Behind a servo motor's 70 mm square stator housing sits the part that carries the rear bearing (80 N radial), the encoder and the cable connector; 10,000 a year, IP50. From the joint plane and shaft axis, its neighbours are a 60 mm bore in front, 5 deep, with M4 screws at ±29 both ways; a 26 × 8 bearing starting 5 in front, then a 1.5 spring gap; two encoder feet and an earth lug on M3 screws, 9 behind, 25.5 from the axis at 0°, 180° and 28° (all angles run anticlockwise from the right, seen from behind); and two stator headers, 9.2 × 4.4 and 6 × 3.6, passing through about 20 from the axis at 120° and 58°. A cover with a 64 spigot closes it 36 behind, with M3 screws at (±22, 30) and (±30, −22), and the connector's gasket lies 34.4 above the axis, centred 12 behind, with a 15 pilot, an 11.5 cable hole and M2.5 screws at ±7 along and ±10 across.

So many seats round one deep cavity would turn more than half of a solid block into chips, so this is an A380 die casting with only its joints, seats and holes machined. The outside has 0.5° of draft and the cavity 1.5°.

A 3.4 mm wall crosses the front and carries a 32 mm hub, which leaves about 3 mm round the bearing. The bearing seat and the 60 mm spigot are turned from the same side, so the shaft stays central. Two windows in the wall let the stator's headers through, where their plugs can be gripped.

Posts rise to 9 mm for the encoder's feet and the earth lug, and are faced together. Under the connector the roof is about 5 mm thick at the screws, while their drilled holes go 6.5 deep. Two ribs, 6 mm wide, keep those holes blind and the cavity dust-tight. The corners are cored beside the cover screws to avoid thick metal.

The model, in build123d:

```python
"""Rear housing."""

from functools import cache
from math import cos, radians, sin, tan
from build123d import *

SIDE, CORNER_R = 70, 4
FLANGE_T = 9
HOUSING_L = 59
REAR_L = 36
REAR_X = FLANGE_T + HOUSING_L
STOCK = 0.4  # on machined faces of die castings
LEAD = 0.5  # lead-in chamfers
TAP_DRILL = {2: 1.6, 2.5: 2.05, 3: 2.5, 4: 3.3}
PITCH = {2: 0.4, 2.5: 0.45, 3: 0.5, 4: 0.7}
SPIGOT_L, SPIGOT_BORE = 5, 52.6
SHIELD_PLAY = 0.01
GLAND_W = 2.15
GLAND_DEPTH = 1.2
GLAND_AT = 1.3
LABEL_DEPTH = 0.2
CORNER_AT = 29
CORNERS = [(x, y) for x in (-CORNER_AT, CORNER_AT) for y in (-CORNER_AT, CORNER_AT)]
REAR_DRAFT, CORE_DRAFT = 0.5, 1.5
MOUTH_D, MOUTH_L = 64, 5.5
WALL_T, REAR_HUB_D, REAR_HUB_H, REAR_HOLE_D = 3, 32, 7, 12
WINDOW_R0, WINDOW_R1, WINDOW_MARGIN = 16.6, 24.5, 2
POST_D, POST_H, POST_R, POST_THREAD, EARTH_ANGLE = 6.2, 9, 25.5, 5.5, 28
POST_FACE_R, POST_FACE_ENDS = 30.5, (42, 160)
POCKET_W, POCKET_L, POCKET_FLOOR = 7, 5.5, 6.4
PANEL_FROM, PANEL_TO = -28, 24.5
PATCH_Z, PATCH_FROM, PATCH_TO, PATCH_R = 26, 6.5, 29, 2
SEAT_Y, SEAT_L, SEAT_W, SEAT_R, SEAT_SINK = 34.4, 24, 30, 5, 1.2
POCKET_FRONT_D, POCKET_FRONT_L = 5.4, 20
ROOF_RIB_W, ROOF_RIB_Y, ROOF_RIB_L = 6, 26.2, 20
COVER_SCREWS = [(-22, 30), (22, 30), (-30, -22), (30, -22)]
COVER_THREAD = 9
REAR_BEARING = (10, 26, 8)
WAVE_GAP = 1.5
STATOR_D = 60
POWER_R = 20
POWER_ANGLE = 120
POWER_HEADER = (9.2, 4.4, 16)
THERMAL_R = 19.3
THERMAL_ANGLE = 58
THERMAL_HEADER = (6, 3.6, 16)
SWIVEL_X = 80
BASE_SCREWS = [(x, y) for x in (-7, 7) for y in (-10, 10)]
BASE_PILOT_D = 15
CABLE_WAY_D = 11.5
BASE_THREAD = 4.5
ON_BASE = (Align.CENTER, Align.CENTER, Align.MIN)
FAR = 55  # a radius that clears the body's corners


def polar(r, angle):
    return r * cos(radians(angle)), r * sin(radians(angle))


def lean(length, angle):
    return length * tan(radians(angle))


FOOT_SCREWS = [(-POST_R, 0), (POST_R, 0)]
EARTH_SCREW = polar(POST_R, EARTH_ANGLE)
POWER_PLACE = Rot(0, 0, POWER_ANGLE - 90) * Pos(0, POWER_R)
THERMAL_PLACE = Rot(0, 0, THERMAL_ANGLE - 90) * Pos(0, THERMAL_R)


def outline(corners, plane=Plane.XY):
    """A face through corners (x, y), or (x, y, radius) where they are rounded."""
    with BuildSketch(plane) as sketch:
        Polygon(*[c[:2] for c in corners], align=None)
        for radius in {c[2] for c in corners if len(c) > 2}:
            spots = [Vector(c[:2]) for c in corners if c[2:] == (radius,)]
            fillet([v for v in sketch.vertices() if any((Vector(v) - s).length < 1e-4 for s in spots)], radius)
    return sketch.sketch


def section(points):
    """Half a section through (radius, z), to revolve about z."""
    return outline(points, Plane.XZ)


def drill_depth(size, thread):
    """The depth of the tap drill's full diameter under a blind thread."""
    return thread + 3 * PITCH[size]


@cache
def tapped_hole(size, thread):
    """A blind tapped hole that runs from z = 0 downward."""
    r, depth = TAP_DRILL[size] / 2, drill_depth(size, thread)
    with BuildPart() as hole:
        revolve(section([(0, 0), (size / 2, 0), (size / 2, -thread), (r, -thread), (r, -depth), (0, -depth - lean(r, 31))]), Axis.Z)
    return hole.part


def spigot_profile(bore, z, way, play=SHIELD_PLAY):
    """A spigot with its O-ring groove, from the joint face at z to its end."""
    r, root = (bore - play) / 2, bore / 2 - GLAND_DEPTH
    steps = [(r, 0), (r, GLAND_AT), (root, GLAND_AT), (root, GLAND_AT + GLAND_W), (r, GLAND_AT + GLAND_W), (r, SPIGOT_L - LEAD), (r - LEAD, SPIGOT_L)]
    return [(radius, z + way * along) for radius, along in steps]


def cast_spigot(d, root, tip):
    """A spigot's flank as cast, with stock, draft and a round root."""
    sunk = root + (1 if tip < root else -1)
    return [(0, sunk), (d / 2 + 1.5, sunk), (d / 2 + 1.5, root), (d / 2 + 0.5, root, 0.8), (d / 2 + 0.3, tip)]


def corner_pockets(mouth, floor, draft):
    """The housing's four cored corners, each beside a cover screw."""
    with BuildPart() as cores:
        with BuildSketch(Plane.XY.offset(mouth)):
            for side in (-1, 1):
                with Locations((side * CORNER_AT, CORNER_AT - POCKET_L / 2)):
                    SlotCenterToCenter(POCKET_L, POCKET_W, rotation=90)
                with Locations((side * (CORNER_AT - POCKET_L / 2), -CORNER_AT)):
                    SlotCenterToCenter(POCKET_L, POCKET_W)
        extrude(amount=floor - mouth, taper=draft)
        fillet(cores.edges().group_by(Axis.Z)[-1 if floor > mouth else 0], 0.8)
    return cores.part


def seal_lead(bore, z, way):
    """The 30 degree lead-in of a bore that an O-ring enters."""
    return [(bore / 2 + LEAD, z), (bore / 2, z + way * 0.9)]


REAR_POCKET_Z = REAR_BEARING[2] + WAVE_GAP - SPIGOT_L


@cache
def rear_housing_casting():
    length, end, tip = REAR_L + 2 * STOCK, REAR_L + STOCK, -SPIGOT_L - STOCK
    mouth_r, seat_r = MOUTH_D / 2 - STOCK, REAR_BEARING[1] / 2
    panel = SIDE / 2 - LABEL_DEPTH
    with BuildPart() as rib:
        with BuildSketch():
            Rectangle(ROOF_RIB_W, SEAT_Y - 1 - ROOF_RIB_Y, align=(Align.CENTER, Align.MIN))
        extrude(amount=ROOF_RIB_L, taper=CORE_DRAFT)
        fillet(rib.faces().sort_by(Axis.Y)[0].edges().sort_by(SortBy.LENGTH)[-2:], 1.5)
    with BuildPart() as casting:
        with BuildSketch(Plane.XY.offset(-STOCK)):
            RectangleRounded(SIDE, SIDE, CORNER_R)
        extrude(amount=length, taper=REAR_DRAFT)
        # a shallow panel on each side
        for side in (-1, 1):
            recess = [(side * panel, -STOCK), (side * FAR, -STOCK), (side * FAR, end), (side * (panel - lean(length, REAR_DRAFT)), end)]
            extrude(outline(recess, Plane.XZ.offset(-PANEL_FROM)), PANEL_TO - PANEL_FROM, dir=(0, 1, 0), mode=Mode.SUBTRACT)
        # a shallow patch on top, behind the connector
        with BuildSketch(Plane((0, panel - lean(PATCH_Z + STOCK, REAR_DRAFT), PATCH_Z), x_dir=(-1, 0, 0), z_dir=(0, 1, lean(1, REAR_DRAFT)))):
            with Locations((-PATCH_TO, 0)):
                RectangleRounded(PATCH_TO - PATCH_FROM, REAR_L, PATCH_R, align=Align.MIN)
        extrude(amount=1, mode=Mode.SUBTRACT)
        # encoder cavity round the back of the bearing hub
        revolve(section([(0, end), (mouth_r, end), (mouth_r - lean(end - WALL_T, CORE_DRAFT), WALL_T, 1.5), (REAR_HUB_D / 2, WALL_T, 0.6),
                         (REAR_HUB_D / 2 - 0.5, REAR_HUB_H, 1.5), (0, REAR_HUB_H)]), Axis.Z, mode=Mode.SUBTRACT)
        # spigot and bearing hub
        revolve(section([*cast_spigot(STATOR_D, -STOCK, tip), (SPIGOT_BORE / 2 + 0.6, tip), (SPIGOT_BORE / 2 + 0.3, -STOCK, 0.6),
                         (REAR_HUB_D / 2, -STOCK, 0.5), (REAR_HUB_D / 2 - 0.2, tip), (0, tip)]), Axis.Z)
        revolve(section([(0, tip), (seat_r - 0.25, tip), (seat_r - 0.75, REAR_POCKET_Z - STOCK, 0.8), (REAR_HOLE_D / 2 - 0.3, REAR_POCKET_Z - STOCK),
                         (REAR_HOLE_D / 2 - 0.6, REAR_HUB_H), (0, REAR_HUB_H)]), Axis.Z, mode=Mode.SUBTRACT)
        # posts for the encoder's feet and the earth lug
        with BuildSketch(Plane.XY.offset(WALL_T)):
            with PolarLocations(POST_R + 2.5, 2):
                SlotCenterToCenter(5, POST_D + 0.6)
            with PolarLocations(POST_R + 2.5, 1, EARTH_ANGLE):
                SlotCenterToCenter(5, POST_D + 0.6)
        extrude(amount=POST_H + STOCK - WALL_T, taper=3)
        # two ribs under the roof keep the connector's screw holes blind
        with Locations((0, ROOF_RIB_Y, WALL_T)), GridLocations(2 * BASE_SCREWS[-1][1], 0, 2, 1):
            add(rib.part)
        # a window for each of the stator's headers
        with BuildSketch(Plane.XY.offset(WALL_T)) as window:
            for place, size in ((POWER_PLACE, POWER_HEADER), (THERMAL_PLACE, THERMAL_HEADER)):
                with Locations(place):
                    Rectangle(size[0] + 2 * WINDOW_MARGIN, WINDOW_R1)
            Circle(WINDOW_R1, mode=Mode.INTERSECT)
            Circle(WINDOW_R0, mode=Mode.SUBTRACT)
            fillet(window.vertices(), 1.5)
        extrude(amount=-WALL_T - STOCK, taper=4, mode=Mode.SUBTRACT)
        add(corner_pockets(end, POCKET_FLOOR, CORE_DRAFT), mode=Mode.SUBTRACT)
        with Locations(*[(x, y, -STOCK) for x, y in COVER_SCREWS]):
            Cone(POCKET_FRONT_D / 2, POCKET_FRONT_D / 2 - lean(POCKET_FRONT_L, 2), POCKET_FRONT_L, align=ON_BASE, mode=Mode.SUBTRACT)
    return casting.part


REAR_BORE = [(REAR_BEARING[1] / 2 + LEAD, -SPIGOT_L), (REAR_BEARING[1] / 2, LEAD - SPIGOT_L), (REAR_BEARING[1] / 2, REAR_POCKET_Z),
             (REAR_HOLE_D / 2, REAR_POCKET_Z), (REAR_HOLE_D / 2, REAR_HUB_H + 1)]
REAR_MOUTH = [*seal_lead(MOUTH_D, REAR_L, -1), (MOUTH_D / 2, REAR_L - MOUTH_L), (MOUTH_D / 2 - 1, REAR_L - MOUTH_L - 1)]

with BuildPart() as housing:
    add(rear_housing_casting())
    revolve(section([(FAR, 0), *spigot_profile(STATOR_D, 0, -1), *REAR_BORE, (0, REAR_HUB_H + 1), (0, -SPIGOT_L - 1), (FAR, -SPIGOT_L - 1)]),
            Axis.Z, mode=Mode.SUBTRACT)
    revolve(section([(FAR, REAR_L), *REAR_MOUTH, (0, REAR_MOUTH[-1][1]), (0, REAR_L + 1), (FAR, REAR_L + 1)]), Axis.Z, mode=Mode.SUBTRACT)
    # the posts are faced; the cut stops short of the roof ribs
    with BuildSketch(Plane.XY.offset(POST_H)):
        Circle(POST_FACE_R)
        Polygon((0, 0), polar(FAR, POST_FACE_ENDS[0]), (0, FAR), polar(FAR, POST_FACE_ENDS[1]), align=None, mode=Mode.SUBTRACT)
    extrude(amount=1, mode=Mode.SUBTRACT)
    with Locations(*[(x, y, POST_H) for x, y in (*FOOT_SCREWS, EARTH_SCREW)]):
        add(tapped_hole(3, POST_THREAD), mode=Mode.SUBTRACT)
    with Locations(*[(x, y, REAR_L) for x, y in COVER_SCREWS]):
        add(tapped_hole(3, COVER_THREAD), mode=Mode.SUBTRACT)
    with Locations(*CORNERS):
        Hole(4 / 2)
    # connector seat, with its cable way, four blind threads and the recess in which the pilot bottoms
    with BuildSketch(Plane.ZX.offset(SEAT_Y)):
        RectangleRounded(2 * SEAT_L, SEAT_W, SEAT_R)
    extrude(amount=1, mode=Mode.SUBTRACT)
    with Locations(Plane((0, SEAT_Y, SWIVEL_X - REAR_X), x_dir=(0, 0, 1), z_dir=(0, 1, 0))):
        CounterBoreHole(CABLE_WAY_D / 2 + 0.25, BASE_PILOT_D / 2, SEAT_SINK, depth=7)
        with Locations(*BASE_SCREWS):
            add(tapped_hole(2.5, BASE_THREAD), mode=Mode.SUBTRACT)

result = housing.part
```
